- Central structure of a folding camera drone; 50,000 a year, used outdoors in dry weather.
- Datum: power-button axis; x right, y to the nose, z from the ground; places as x/y in mm.
- Hinges: 4 mm pins with 4.2 mm knurls, pressed in from below at ±30/3. Front arms, underside z 23.7, carry 10.4 mm spigots, 2.5 long, and turn 48.2°. Six-toothed cams press there with 41 N.
- 1.7 mm screws hold: hinge bridge, z 48, ±20/−5.6, ±20/16; hood, z 50, ±32/25.5, ±32/68; chin, z 35.5, ±21/77.6; lower shell, z 20, ±22.5/23, ±32.5/11.3, ±16/−112; main board, top z 21.7, ±13/3, ±7/−31, ±7/−101; video module, top z 17.3, 0/−35.4, 0/−64.75; GPS, z 53, ±15.5/32.
- Battery: deck z 31.5; four hooks, 4.2 × 6.4 on 1.2 mm outer webs, latched at ±15/−45.4, ±15/−91.4, after sliding 7.6 forward.
- Camera dampers: bore 4.3, on z 37, ±5/35.5, ±28/61.5.
- Camera cradle: hangs through the nose floor by 4 mm posts at ±12/39 and sways up to 1 mm on the dampers. Its two tilt gears, 25.2 across, x 20.2 to 22.9, turn about y 38 and y 62 at z 29 and reach up through the floor.
- Battery plug: on the main board, 28 wide, y −25.3 to −17.8, reaches up through the deck.
- Tail: lens 3 thick, x ±18.1, z 18.7 to 28.1; upright board 20 wide, 1 thick, front face y −114.9, top z 29.8.

Nearly everything screws to this piece, so one moulding that holds all the seats keeps them true to each other. PC-ABS is tough enough for knocks and moulds well at 50,000 a year. Everything draws up or down, so the mould needs no slides.

The deck and nose floor are 1.5 mm thick. Screws bite in 3.8 mm bosses with 1.4 mm pilots.

Two bosses for the lower shell stand at ±22.5/18.5 under the deck, 4.5 mm behind the brief's ±22.5/23. At the brief's place they would run 0.16 mm into the chin's side walls at z 20, and the right one would leave the rear tilt gear only 0.35 mm, where it needs 1 mm to sway. Here the gear has 4.8 mm. The lower shell's designer is asked to move its two holes back by the same 4.5 mm. The bosses' fronts stand 0.6 mm ahead of the deck's edge and run on up to the nose floor, or they would leave an undercut. Webs join the bosses to the deck's side walls, as the 0.04 mm between them at z 20 would be too thin for the mould's steel.

The gears' slot in the nose floor, x 19.2 to 23.9, leaves them the same 1 mm on each side. With 0.1 mm less on each side they would touch it at full sway.

Each hinge socket is 10.5 mm wide and 2.4 mm deep, which leaves the spigot 0.1 mm of play. Humps in its floor meet the arm's cam, so this half of the detent needs no extra piece. Below them a 1.5 mm floor and a boss take the 41 N. The pin's hole narrows from about 4.17 to 4.05 mm and grips the 4.2 mm knurl.

The hook slots are wide behind and narrow in front. The hooks drop in, slide forward and lie under ledges. Flared edges guide them in.

The dampers sit on hollow 4.4 mm pegs, which stretch their bores by 0.1 mm. Cone noses make the pegs 2.5 mm long.

The part in CadQuery (millimetres):

```python
"""Frame."""

import math
import cadquery as cq

WALL = 1.5
DRAFT = 1.5
FLANK_DRAFT = 2
RIB_DRAFT = 0.6
PLAY = 0.2
PILOT, CLEAR, SINK, BOSS, CUP = 1.4, 2, 4.2, 3.8, 6.4  # for 1.7 mm thread-forming screws
PILOT_DEPTH, DEEP_PILOT, BRIDGE_PILOT = 6.5, 8, 9
Z_SEAM = 20
Z_SEAT = 23.5
Z_DECK = 31.5
Z_WING = 35.5
Z_BRIDGE = 48
Z_HOOD = 50
DECK_X, WAIST_X, HOOD_X, NOTCH_X = 27.6, 26, 38.2, 15.4
TAIL_Y = -122
STEP_Y = -17.6
SHOULDER_Y = -10
WING_Y = 20
NOTCH_Y = 45.5
NOSE_Y = 83.6
TAIL = [(13.3, TAIL_Y, 1), (DECK_X, -114.5, 6)]
BULGE = [(DECK_X, -13.5), (37.8, -9, 4), (37.8, 16, 4), (WAIST_X, WING_Y - 0.4)]
NOSE = [(HOOD_X, 71.5, 6), (27, 83, 6), (NOTCH_X, NOSE_Y, 1), (NOTCH_X, NOTCH_Y, 6)]
EYE = [(25, 72), (35.6, 72), (35.6, 82.6, 1), (25, 82.6)]
Z_EYE = 37
WING_SCREWS = [(32, 25.5), (32, 68)]
BELLY_SCREWS = [(22.5, 18.5), (32.5, 11.3)]  # the first stands clear of chin and tilt gear
TAIL_SCREWS = [(16, -112)]  # under the deck sheet
CHIN_SCREWS = [(21, 77.6)]
BRIDGE_SCREWS = [(20, -5.6), (20, 16)]
BOARD_SCREWS = [(13, 3), (7, -31), (7, -101)]
VIDEO_SCREWS = [(0, -35.4), (0, -64.75)]
GPS_SCREWS = [(15.5, 32)]
Z_WING_BOSS = 38.8
Z_BELLY_BOSS = 14.5
Z_TAIL_BOSS = 27.8
SLOT_X, SLOT_W, SLOT_NECK, SLOT_L, SLOT_YS = 17.3, 4.7, 1.6, 15.2, (-41, -87)  # outer edge; front ends
SLOT_LEAD_IN = 0.6
PLUG_X = 14
PLUG_Y = -25.3
LENS_X, LENS_Z, LENS_T = 18.2, (18.6, 28.2), 3
Z_BOARD, BOARD_T, SMALL_T = 20.5, 1.2, 1
TAIL_BOARD, TAIL_BOARD_Y = (20, 16.4), -114.9
Z_VIDEO = 16.3
Z_GPS = 53
HINGE = (30, 3)
KNUCKLE_R = 8
PIN_D = 4
PIN_HEAD = (7, 1.4)
Z_PIN_HEAD = 15.6
SPIGOT_D = 10.4
SOCKET_L = 2.4
HINGE_PLAY = 0.1
CAM_D = 8.4
CAM_TEETH = 6
RAMP = 35
RAMP_R = 3.2
TOOTH_TIP = 4.5
HUMP_H = 0.7
CAM_LIFT = 0.45
FRONT_SPREAD = 46  # between the open arm and the body's axis
FRONT_FOLD = 48.2  # from open until it rests on the body
TILT_Y = 62
SWAY = 1
CRADLE_POSTS = [(12, 39)]
DAMPERS = [(5, 35.5), (28, 61.5)]  # about the centre of mass of camera and cradle
DAMPER_PEG, PEG_NOSE = (4.4, 2.4, 1.5), (4, 1)  # diameter, hollow and length of the seat; tip and length of the cone on it
MODULE = 0.6
TEETH = 40
GEAR_X = 20.2
GEAR_W = 2.7
SERVO_Y = TILT_Y - MODULE * TEETH
PHASE_D = 1.1
Z_LEADS = (28.2, 38.2)
REAR_LANE = 19.75
LEAD_CLIPS, CLIP_L = (-32, -72), 5


def lean(height, angle=DRAFT):
    """How far a drafted wall of that height leans."""
    return abs(height) * math.tan(math.radians(angle))


def polar(r, angle):
    return r * math.cos(math.radians(angle)), r * math.sin(math.radians(angle))


def sided(corners, side):
    return [(side * x, *rest) for x, *rest in corners]


def both(points):
    return [*points, *sided(points, -1)]


def whole(half):
    return [*half, *sided(half, -1)[::-1]]


def rect(x0, x1, y0, y1, r=0):
    return [(x0, y0, r), (x1, y0, r), (x1, y1, r), (x0, y1, r)]


def level(z):
    return cq.Workplane("XY", origin=(0, 0, z))


def outline(plane, corners, inset=0):
    """The wire of a polygon with rounded corners, drawn in by inset."""
    if sum(a[0] * b[1] - a[1] * b[0] for a, b in zip(corners, corners[1:] + corners[:1])) < 0:
        corners = corners[::-1]
    points, bends = [cq.Vector(c[0], c[1]) for c in corners], []
    for k, corner in enumerate(points):
        a = (corner - points[k - 1]).normalized()
        b = (points[(k + 1) % len(points)] - corner).normalized()
        angle = math.atan2(a.cross(b).z, a.dot(b))
        p = corner + cq.Vector(-a.y - b.y, a.x + b.x) * (inset / (1 + a.dot(b)))
        if len(corners[k]) > 2 and corners[k][2]:
            r = max(corners[k][2] - inset * math.copysign(1, angle), 0.3)
            run = r * math.tan(abs(angle) / 2)
            bends.append([p - a * run, p + (b - a).normalized() * (r / math.cos(angle / 2) - r), p + b * run])
        else:
            bends.append([p])
    wire = plane.moveTo(bends[0][0].x, bends[0][0].y)
    for k, bend in enumerate(bends):
        if k:
            wire = wire.lineTo(bend[0].x, bend[0].y)
        if len(bend) == 3:
            wire = wire.threePointArc((bend[1].x, bend[1].y), (bend[2].x, bend[2].y))
    return wire.close()


def taper(corners, *levels):
    """A drafted extrusion of a plan through levels (z, inset)."""
    wires = [outline(level(z), corners, inset).val() for z, inset in levels]
    return cq.Workplane(obj=cq.Solid.makeLoft(wires, True))


def rib(corners, tip, root):
    """A rib or pocket that has its plan at the tip and widens to its root."""
    return taper(corners, (tip, 0), (root, -lean(root - tip, RIB_DRAFT)))


def slab(corners, z0, z1):
    return outline(level(z0), corners).extrude(z1 - z0)


def across(profile, x0, x1):
    """A profile (y, z) extruded along x."""
    return outline(cq.Workplane("YZ", origin=(x0, 0, 0)), profile).extrude(x1 - x0)


def placed(shape, places):
    return cq.Workplane("XY").pushPoints(places).eachpoint(lambda loc: shape.moved(loc))


def turn(places, *steps):
    """A round feature through steps (diameter, z), revolved at each place."""
    profile = [(0, steps[0][1]), *((d / 2, z) for d, z in steps), (0, steps[-1][1])]
    feature = cq.Workplane("XZ").polyline(profile).close().revolve(360, (0, 0), (0, 1))
    return placed(feature.val(), places)


def boss(places, d, tip, root):
    return turn(places, (d, tip), (d + 2 * lean(root - tip, RIB_DRAFT), root))


def bore(places, d, z0, z1):
    return turn(places, (d, z0), (d, z1))


def pilot(places, mouth, floor):
    """A screw's drafted pilot hole with its lead-in."""
    return turn(
        places,
        (PILOT + 0.5, mouth),
        (PILOT, mouth + math.copysign(0.3, floor - mouth)),
        (PILOT - 2 * lean(floor - mouth, RIB_DRAFT), floor),
    )


def fan(radii, half, z):
    """The wire of a ring's sector about the x axis."""
    inner, outer = ([polar(r, a) for a in (-half, 0, half)] for r in radii)
    return (
        level(z)
        .moveTo(*outer[0])
        .threePointArc(outer[1], outer[2])
        .lineTo(*inner[2])
        .threePointArc(inner[1], inner[0])
        .close()
        .val()
    )


def ramp(rise):
    """The angle in which a flank of the detent rises so far."""
    return math.degrees(rise / (RAMP_R * math.tan(math.radians(RAMP))))


def spin(angle):
    return cq.Location((0, 0, 0), (0, 0, 1), angle)


def valleys(place, land, depth):
    """The gaps between the teeth of a detent, from z = 0 up; the teeth keep a land of so many degrees, one of them on the x axis."""
    radii, half = (PIN_D / 2 - 0.5, CAM_D / 2 + 0.2), 180 / CAM_TEETH - land / 2
    gap = cq.Solid.makeLoft([fan(radii, half, 0), fan(radii, half - ramp(depth), depth)], True)
    return placed(gap, [place * spin((k + 0.5) * 360 / CAM_TEETH) for k in range(CAM_TEETH)])


Z_CREST = Z_SEAT - SOCKET_L  # the floor of the sockets


def seat_place(side):
    """The floor of an arm's socket: x lies along the open arm, and z points away from the knuckle."""
    heading = 90 - side * FRONT_SPREAD
    return cq.Location((side * HINGE[0], HINGE[1], Z_CREST)) * spin(heading) * cq.Location((0, 0, 0), (1, 0, 0), 180)


def hinge_seat(body, side):
    """Cuts the socket of a knuckle, with the detent's humps in its floor. Open or folded, the cam stands on their flanks and presses the arm against its stop."""
    d, place = SPIGOT_D + HINGE_PLAY, seat_place(side)
    socket = turn([place], (d + 0.9, -SOCKET_L), (d + 2 * lean(SOCKET_L, RIB_DRAFT), 0.4 - SOCKET_L), (d, 0))
    land = FRONT_FOLD - 2 * ramp(CAM_LIFT) - TOOTH_TIP
    return body.cut(socket).cut(valleys(place * spin(-side * FRONT_FOLD / 2), land, HUMP_H))


TRAY = whole([*TAIL, (DECK_X, -3), (WAIST_X, 9), (WAIST_X, WING_Y + 3)])
TUB = whole([(HOOD_X, WING_Y - 4), *NOSE])
HINGES = both([HINGE])
LEAD_WINDOW = rect(17, 23.2, -3, 13.5, 2)  # in the floor beside each hinge
PLUG_WINDOW = rect(8.5, 17.5, -14.5, -4.5, 2)  # passes the leads of GPS, button and antenna with their plugs
SPLIT = [(WING_Y - 0.3, 10), (WING_Y, Z_WING), (WING_Y + 0.3, 60)]  # the leaning face between deck and nose
Z_DECK_UNDER, Z_WING_TOP = Z_DECK - WALL, Z_WING + WALL


def flank(z):
    """How far the sides of deck and pack have drawn in at that height."""
    return lean(z - Z_SEAM, FLANK_DRAFT)


def ahead():
    """All that lies ahead of the split."""
    return across([*SPLIT, (40, 60), (40, 10)], -40, 40)


def behind():
    """All that lies behind the split."""
    return across([*SPLIT, (0, 60), (0, 10)], -45, 45)


def tray_form(inset=0):
    top = Z_DECK - inset
    return taper(TRAY, (Z_SEAM, inset), (top, inset + flank(top))).cut(ahead())


def tub_form(inset=0):
    """The wings and the nose between the wing's underside and the hood."""

    def form(plan, floor):
        return taper(plan, (floor + inset, inset + lean(Z_HOOD - floor - inset)), (Z_HOOD, inset))

    return form(TUB, Z_WING).union(form(EYE, Z_EYE)).union(form(sided(EYE, -1), Z_EYE)).cut(behind())


def seat_plan(side):
    return sided([(DECK_X - 1, BULGE[0][1] - 0.4), *BULGE[1:], (WAIST_X - 0.8, WING_Y - 0.4), (WAIST_X - 0.8, 9), (DECK_X - 1, -3)], side)


# Deck, with the step wall and the waist walls on it
step = lean(Z_HOOD - Z_DECK, 0.8)
body = (
    tray_form()
    .union(taper(TRAY, (Z_DECK, flank(Z_DECK)), (Z_HOOD, flank(Z_HOOD))))
    .cut(across([(TAIL_Y - 1, Z_DECK), (STEP_Y, Z_DECK), (STEP_Y + step, Z_HOOD), (TAIL_Y - 1, Z_HOOD)], -30, 30))
    .cut(slab(rect(-30, 30, SHOULDER_Y, 30), Z_BRIDGE, Z_HOOD))
    .cut(rib(whole([(24.4, STEP_Y + 1.7, 1), (24.4, -3), (23.3, 9), (23.3, 30)]), Z_DECK, Z_HOOD))
    .union(rib(rect(-24, 24, WING_Y - WALL, WING_Y + 2), Z_WING_TOP, Z_DECK))
    .cut(ahead())
    .cut(tray_form(WALL))
)

# Wings and nose
tub = tub_form().cut(tub_form(WALL))
for side in (1, -1):
    tub = tub.union(rib(sided(rect(23.2, 37, WING_Y - 1, WING_Y + WALL), side), Z_HOOD, Z_WING + 1))
body = body.union(tub.cut(behind()))

# Hinge seats
for side in (1, -1):
    body = body.union(taper(seat_plan(side), (Z_SEAM, 0), (Z_SEAT, flank(Z_SEAT))))
for side in (1, -1):
    pocket = [(DECK_X, -11.9), (36.3, -8, 2.5), (36.3, 14.9, 2.5), (WAIST_X, 18), (WAIST_X, 9), (DECK_X, -3)]
    body = body.cut(slab(sided(pocket, side), Z_SEAM - 1, Z_SEAT - 1.8))
body = body.cut(boss(HINGES, 2 * KNUCKLE_R + 1, Z_SEAT, Z_HOOD + 1))
for side in (1, -1):
    body = body.cut(slab(sided(LEAD_WINDOW, side), Z_DECK_UNDER - 0.1, Z_DECK + 0.1))
cup, floor = SPIGOT_D + 2, Z_CREST - HUMP_H - WALL
body = body.union(
    turn(
        HINGES,
        (PIN_HEAD[0] + 0.4, Z_PIN_HEAD),
        (PIN_HEAD[0] + 0.5, floor),
        (cup, floor),
        (cup, Z_SEAM),
        (cup + 1.9, Z_SEAM),
        (cup + 2, Z_SEAT),
    )
)
for side in (1, -1):
    body = hinge_seat(body, side)
# Drafted holes for the hinge pins, which come from below
pin = PIN_D + HINGE_PLAY - 0.05
body = body.cut(
    turn(
        HINGES,
        (pin + 0.7, Z_PIN_HEAD),
        (pin + 2 * lean(Z_CREST - Z_PIN_HEAD, RIB_DRAFT), Z_PIN_HEAD + 0.3),
        (pin, Z_CREST),
    )
)

# Hook slots, contact window and tail lens
for side in (1, -1):
    for y in SLOT_YS:
        inner, neck, ledge = SLOT_X - SLOT_W, SLOT_X - SLOT_NECK, y - SLOT_L / 2
        slot = [(inner, y - SLOT_L, 0.2), (SLOT_X, y - SLOT_L, 0.2), (SLOT_X, y, 0.2), (neck, y, 0.2), (neck, ledge, 1), (inner, ledge, 0.2)]
        mouth = rect(inner, SLOT_X, y - SLOT_L, ledge, 0.3)
        body = body.cut(slab(sided(slot, side), Z_DECK_UNDER - 1, Z_DECK + 1))
        body = body.cut(taper(sided(mouth, side), (Z_DECK - SLOT_LEAD_IN - 0.1, 0.1), (Z_DECK, -SLOT_LEAD_IN)))
body = body.cut(slab(rect(-PLUG_X - PLAY, PLUG_X + PLAY, PLUG_Y - PLAY, STEP_Y), Z_DECK_UNDER - 1, Z_DECK))
# The opening for the tail lens, from the seam to its rounded corners
flare = lean(LENS_Z[1] - Z_SEAM + 1)
lens = [(-LENS_X - flare, Z_SEAM - 1), (LENS_X + flare, Z_SEAM - 1), (LENS_X, LENS_Z[1], 1.2), (-LENS_X, LENS_Z[1], 1.2)]
body = body.cut(outline(cq.Workplane("XZ", origin=(0, -116.5, 0)), lens).extrude(40))
edge, front, back = TAIL_BOARD[0] / 2 + 0.2, TAIL_BOARD_Y + 0.15, TAIL_BOARD_Y - SMALL_T - 0.15
holder = [
    (edge - 1.4, -117.2),
    (edge, -117.2),
    (edge, TAIL_Y + LENS_T + 0.2),
    (edge + 1.2, TAIL_Y + LENS_T + 0.2),
    (edge + 1.2, front + 1.1),
    (edge - 1.4, front + 1.1),
    (edge - 1.4, front),
    (edge, front),
    (edge, back),
    (edge - 1.4, back),
]  # holds the tail board and backs the lens
for side in (1, -1):
    body = body.union(rib(sided(holder, side), Z_SEAM + 1, Z_DECK_UNDER))

# Gear slot, damper pegs and cable ways in the nose floor
body = body.cut(slab(rect(GEAR_X - SWAY, GEAR_X + GEAR_W + SWAY, SERVO_Y - 11.8, TILT_Y + 11.8, 1), Z_WING - 1, Z_WING_TOP + 1))
body = body.cut(bore(both(CRADLE_POSTS), BOSS + 2 * SWAY + 0.2, Z_WING - 1, Z_WING_TOP + 1))
# Hollow pegs, which stretch the dampers' necks by 0.1; their noses stay in the necks as far as the cradle can lift
(peg, hollow, seat), (tip, nose) = DAMPER_PEG, PEG_NOSE
end = Z_WING_TOP + seat + nose
body = body.union(turn(both(DAMPERS), (peg, Z_WING_TOP), (peg, Z_WING_TOP + seat), (tip, end)))
body = body.cut(bore(both(DAMPERS), hollow, Z_WING_TOP, end))
body = body.cut(slab(rect(-23.8, -19.5, 29, 42, 1.5), Z_WING - 1, Z_WING_TOP + 1))
for side in (1, -1):
    body = body.cut(slab(sided(PLUG_WINDOW, side), Z_DECK_UNDER - 1, Z_DECK + 1))
    for y in LEAD_CLIPS:  # clips hold the rear motor leads under the deck
        for x in (REAR_LANE - PHASE_D / 2 - 1.1, REAR_LANE + PHASE_D / 2):
            clip = sided(rect(x, x + 1.1, y, y + CLIP_L), side)
            body = body.union(taper(clip, (Z_LEADS[0] - 2, lean(4, RIB_DRAFT)), (Z_DECK - 1, 0)))

# Screw bosses
body = (
    body.union(boss(both(WING_SCREWS), CUP, Z_WING_BOSS + 1, Z_WING + 1))
    .cut(bore(both(WING_SCREWS), BOSS + PLAY, Z_WING_BOSS, Z_WING_BOSS + 2))
    .cut(bore(both(WING_SCREWS), SINK, Z_WING - 1, Z_WING_BOSS - WALL))
    .union(boss(both(TAIL_SCREWS), CUP, Z_TAIL_BOSS - 1, Z_DECK - 1))
    .cut(bore(both(TAIL_SCREWS), BOSS + PLAY, Z_TAIL_BOSS - 2, Z_TAIL_BOSS))
    .cut(bore(both(TAIL_SCREWS), SINK, Z_TAIL_BOSS + WALL, Z_DECK + 1))
    .cut(bore(both(WING_SCREWS + TAIL_SCREWS + CHIN_SCREWS), CLEAR, Z_TAIL_BOSS - 1, Z_WING_BOSS + 1))
)
belly = boss(both(BELLY_SCREWS[:1]), BOSS, Z_BELLY_BOSS, Z_WING + 0.5)
belly = belly.cut(slab(rect(-30, 30, 0, WING_Y - 1), Z_DECK - 1, Z_WING + 1))  # only the fronts, ahead of the deck, run on up to the nose floor
body = body.union(belly)
for side in (1, -1):
    x, y = BELLY_SCREWS[0]
    body = body.union(rib(sided(rect(x, 25, y - BOSS / 2, y + 1.2), side), Z_SEAM, Z_DECK - 1))  # closes the thin gap to the side wall
body = (
    body.union(boss(both(BELLY_SCREWS[1:]), BOSS, Z_BELLY_BOSS, Z_SEAT - 1))
    .cut(pilot(both(BELLY_SCREWS), Z_BELLY_BOSS, Z_BELLY_BOSS + PILOT_DEPTH))
    .union(boss(both(BOARD_SCREWS), BOSS, Z_BOARD + BOARD_T, Z_DECK - 1))
    .cut(pilot(both(BOARD_SCREWS), Z_BOARD + BOARD_T, Z_DECK_UNDER))
    .union(boss(VIDEO_SCREWS, BOSS, Z_VIDEO + SMALL_T, Z_DECK - 1))
    .cut(pilot(VIDEO_SCREWS, Z_VIDEO + SMALL_T, Z_VIDEO + SMALL_T + DEEP_PILOT))
    .union(boss(both(GPS_SCREWS), BOSS, Z_GPS, Z_WING + 1))
    .cut(pilot(both(GPS_SCREWS), Z_GPS, Z_GPS - DEEP_PILOT))
    .union(boss(both(BRIDGE_SCREWS), BOSS, Z_BRIDGE, Z_DECK - 1))
)
for side in (1, -1):
    x, y = BRIDGE_SCREWS[1]
    body = body.union(rib(sided(rect(x, 23.8, y - 0.6, y + 0.6), side), Z_BRIDGE, Z_DECK - 1))
body = body.cut(pilot(both(BRIDGE_SCREWS), Z_BRIDGE, Z_BRIDGE - BRIDGE_PILOT))
body = body.cut(boss(both(BRIDGE_SCREWS), 1.9, Z_BRIDGE - BRIDGE_PILOT - WALL, Z_DECK_UNDER - 1))

result = body
```
